A track idler's axle slides along a slot in the hull's side plate when the track is tensioned, and this piece keeps mud out of the slot and gives the axle's shoulder something to bear on. The slot is 82 x 35 mm with round ends; taking the axle's normal position as zero, its middle is 10 mm forward, and the axle can stand anywhere from 15 mm back to 35 mm forward. The axle has a 28 mm shank, a 1 mm root fillet and a 42 mm shoulder that clamps the piece to the plate and moves it along. The idler's load of up to 4,000 N acts 80 mm out from the plate, and the track's edge runs 15 mm from it. Make 200 a year.

The cover has to shut the slot at both ends of the axle's travel. The far end of the slot is then 66 mm from the axle: 35 + 31 mm one way, 15 + 51 mm the other. An overall length of 136 mm reaches 68 mm, so 2 mm still laps. The width of 48 mm laps the slot by 6.5 mm on each side.

The 42 mm shoulder alone would catch only 3.5 mm of plate on each side of the slot. A 5 mm plate of S355 bridges the gap beneath it and leaves 10 mm to the track.

The hole is 30 mm, which is just the width of the fillet at the shank's root, so with a plain edge the shoulder would seat flat only while the piece is centred. It has 1 mm of play all round the shank, and when it hangs on the shank a plain edge would ride on the fillet and hold the shoulder up to 1 mm off. The hole therefore has a chamfer of 1.5 mm x 45° on both faces, which opens it to 33 mm there. Even when the piece hangs, the chamfer clears the fillet by 0.5 mm, whichever way round it is fitted; 4.5 mm of the shoulder's width still bears when it is centred, and at least 3.5 mm when it hangs. The piece is laser cut with round ends, countersunk on both faces, tumbled and zinc plated.

CAD program (build123d, mm):

```python
"""Slot cover. Goes with the axle: it bridges the slot under the shoulder, and keeps the track's mud out of the slot"""

from build123d import *

ROOT_R = 1  # fillet at the root of the axle's shank
IDLER_SHANK = 28
COVER_L, COVER_W, COVER_T = 136, 48, 5
HOLE_CHAMFER = 1.5  # on both faces; it clears the fillet even when the cover hangs on the shank


def holes(d, points):
    """Round holes in the sketch."""
    with Locations(*points):
        Circle(d / 2, mode=Mode.SUBTRACT)


with BuildPart() as cover:
    with BuildSketch():
        SlotOverall(COVER_L, COVER_W)
        holes(IDLER_SHANK + 2 * ROOT_R, [(0, 0)])
    extrude(amount=COVER_T)
    chamfer(cover.edges().filter_by(GeomType.CIRCLE).group_by(SortBy.RADIUS)[0], HOLE_CHAMFER)

result = cover.part
```
